This cover closes the underside of a small telescope's body, above the foot that it turns on. Heights are from the floor; x (width) and y (depth) are from the turning axis.

- Frame: its flat deck is at 16.5, with M2 threads at (-4.5, ±19), (10, ±19) and (-20, ±9). A bearing boss 32.2 across comes down through the middle.
- Shells: their tabs, 1.2 thick, lie against the deck at the first four screws. The last two must hold the cover before the shells go on. The shells' inner face is about 22 from the axis in y at height 14, and 14 at height 9.5; in x it is beyond 34.
- Foot: its neck has a radius of 20.5 and ends at 13.2. Outside it the foot falls from 9.5 to about 7 at radius 33.

Keep dust and dew out. There is no load beyond the screws. 30,000 a year.

The cover has to follow a turning foot below and a curved shell around it, so I mould it in PC-ABS as a dish 1.5 mm thick. Its flat middle has its underside at 13.8, which is 0.6 above the foot's neck. From radius 24.5 it slopes down to about 9.3 near radius 33.7, so at the sides it reaches down past the top of the foot's neck and dust has no straight way in over the neck. At front and back, where the body is narrow, only the 0.6 gap over the neck keeps dust out.

All round, the rim is trimmed to stay 0.1 off the shells' inner face. At the sides it runs out to radius 35.5 and laps over the shells' edge by about 1, thinning towards its tip. A dish that ended at radius 33.5 would stop at least 0.5 short of that edge, and the slit would let dust and dew straight up into the body. The 32.6 bore leaves 0.2 round the bearing boss.

Two bosses and two short ribs stand 1.2 high, the same as the shells' tabs, so the cover sits level on the deck with or without them. The bosses are at the two screws that hold it first. All six holes are countersunk from below, which keeps the heads out of the foot's way. Bosses and ribs have 1 degree of draft and leave the mould upwards.

The model, in CadQuery:

```python
"""Bottom cover."""

import math
import cadquery as cq

HALF_W, HALF_D, HEIGHT, BODY_Z = 50.2, 30.35, 183.6, 7.5
ROWS = [(BODY_Z, 34.5, 12), (8.8, 39.7, 18), (12.4, 43.8, 23.3), (16, 45.9, 25.3), (24, 48.2, 27.3), (35, 49.4, 28.5), (58, 50.1, 29.7), (100, HALF_W, HALF_D),
        (122, 50, 30.2), (149, 49.3, 29.2), (160, 48.4, 28.1), (167, 47.1, 27.2), (171, 45.6, 26.4), (174.5, 43.6, 25.3), (178, 40, 23.6), (180.5, 35.5, 21.3),
        (182.2, 28, 17), (183.1, 18, 11), (HEIGHT, 5, 3)]  # height, half width, half depth
PLAN = [(1, 0), (0.996, 0.27), (0.982, 0.52), (0.952, 0.69), (0.882, 0.79), (0.76, 0.86), (0.55, 0.935), (0.28, 0.985), (0, 1)]  # a quarter of each section
WALL, SEAM, DRAFT = 1.6, 0.1, 1
COVER_T = 1.5
SCOOP_Z, SCOOP_FLAT_R, SCOOP_R, SCOOP_RIM_Z, DISH_R = 13.8, 24.5, 35.5, 8.4, 35.5  # at the sides the dish laps over the shells' edge
PAN_BEARING = (20, 22.2, 24.8, 27)
BOSS_WALL = 2.5
DECK_Z = (16.5, 20.7)
DISH_SCREWS = [(x, y) for x in (-4.5, 10) for y in (-19, 19)]
DISH_SEATS = [(-20, -9), (-20, 9)]
M2_CLEAR = 2.2
M2_SINK = 4.5


def tan(degrees):
    return math.tan(math.radians(degrees))


def even(rows, count):
    """Rows at even steps, on curves that pass through the given ones and never overshoot them."""
    steps = [math.dist(a[:2], b[:2]) for a, b in zip(rows, rows[1:])]
    rates = [[(v - u) / h for u, v in zip(a, b)] for a, b, h in zip(rows, rows[1:], steps)]
    slopes = [rates[0], *([2 * p * q / (p + q) if p * q > 0 else 0 for p, q in zip(a, b)] for a, b in zip(rates, rates[1:])), rates[-1]]
    out = []
    for i in range(count):
        s, k = i * sum(steps) / (count - 1), 0
        while k < len(steps) - 1 and s > steps[k]:
            s, k = s - steps[k], k + 1
        t, h = s / steps[k], steps[k]
        out.append([(1 + 2 * t) * (1 - t) ** 2 * a + t * (1 - t) ** 2 * h * p + t * t * (3 - 2 * t) * b + t * t * (t - 1) * h * q for a, b, p, q in zip(rows[k], rows[k + 1], slopes[k], slopes[k + 1])])
    return out


def skin_rows(inset):
    mid = (HEIGHT + BODY_Z) / 2
    return [(mid + (z - mid) * (1 - inset / (HEIGHT - mid)), a * (1 - inset / HALF_W), b * (1 - inset / HALF_D)) for z, a, b in even(ROWS, 44)]


def closed_section(quarter, a, b, z, fall=0):
    """A smooth closed line through a plan of unit size, a wide and b deep. It falls both ways along y, for draft."""
    side = quarter[::-1] + [(x, -y) for x, y in quarter[1:]]
    plan = side + [(-x, y) for x, y in side[-2::-1]]
    run = [0]
    for p, q in zip(plan, plan[1:]):
        run.append(run[-1] + math.hypot((q[0] - p[0]) * HALF_W, (q[1] - p[1]) * HALF_D))
    points = [cq.Vector(x * a, y * b, z - fall * abs(y) * b) for x, y in plan]
    tangent = cq.Vector(a / HALF_W, 0, 0)
    edge = cq.Edge.makeSpline(points, tangents=[tangent, tangent], parameters=run, scale=False)
    return cq.Wire.assembleEdges([edge])


def pillow(inset=0):
    """The telescope's outer shape with its head folded in, or the room that lies so far inside it."""
    rows = skin_rows(inset)
    falls = [tan(DRAFT) * (k / len(rows)) ** 2 for k in range(len(rows) - 1)] + [0]  # the top falls away from the seam
    return cq.Solid.makeLoft([closed_section(PLAN, a, b, z, fall) for (z, a, b), fall in zip(rows, falls)])


def scoop_line(r):
    return SCOOP_Z - (r - SCOOP_FLAT_R) * (SCOOP_Z - SCOOP_RIM_Z) / (SCOOP_R - SCOOP_FLAT_R)


DISH_TOP = [(PAN_BEARING[3] / 2 + BOSS_WALL + 0.3, SCOOP_Z + COVER_T), (SCOOP_FLAT_R + 0.4, SCOOP_Z + COVER_T), (DISH_R, scoop_line(DISH_R) + COVER_T + 0.2)]

dish = (
    cq.Workplane("XZ")
    .polyline(DISH_TOP + [(DISH_R, scoop_line(DISH_R)), (SCOOP_FLAT_R, SCOOP_Z), (DISH_TOP[0][0], SCOOP_Z)])
    .close()
    .revolve(360, (0, 0, 0), (0, 1, 0))
    .intersect(cq.Workplane(obj=pillow(WALL + SEAM)))
)

# it stands on the frame on two bosses and two ribs
dish = (
    dish.copyWorkplane(cq.Workplane("XY", origin=(0, 0, DISH_TOP[0][1])))
    .pushPoints(DISH_SEATS)
    .circle(4.6 / 2)
    .extrude(DECK_Z[0] - DISH_TOP[0][1], taper=DRAFT)
    .pushPoints([(2.7, y) for _, y in DISH_SCREWS[:2]])
    .rect(1, 4)
    .extrude(DECK_Z[0] - DISH_TOP[0][1], taper=DRAFT)
)

# countersunk holes for M2, ISO 10642, from below
dish = (
    dish.copyWorkplane(cq.Workplane(cq.Plane((0, 0, SCOOP_Z), (1, 0, 0), (0, 0, -1))))
    .pushPoints(DISH_SCREWS + DISH_SEATS)
    .cskHole(M2_CLEAR, M2_SINK, 90)
)

result = dish
```
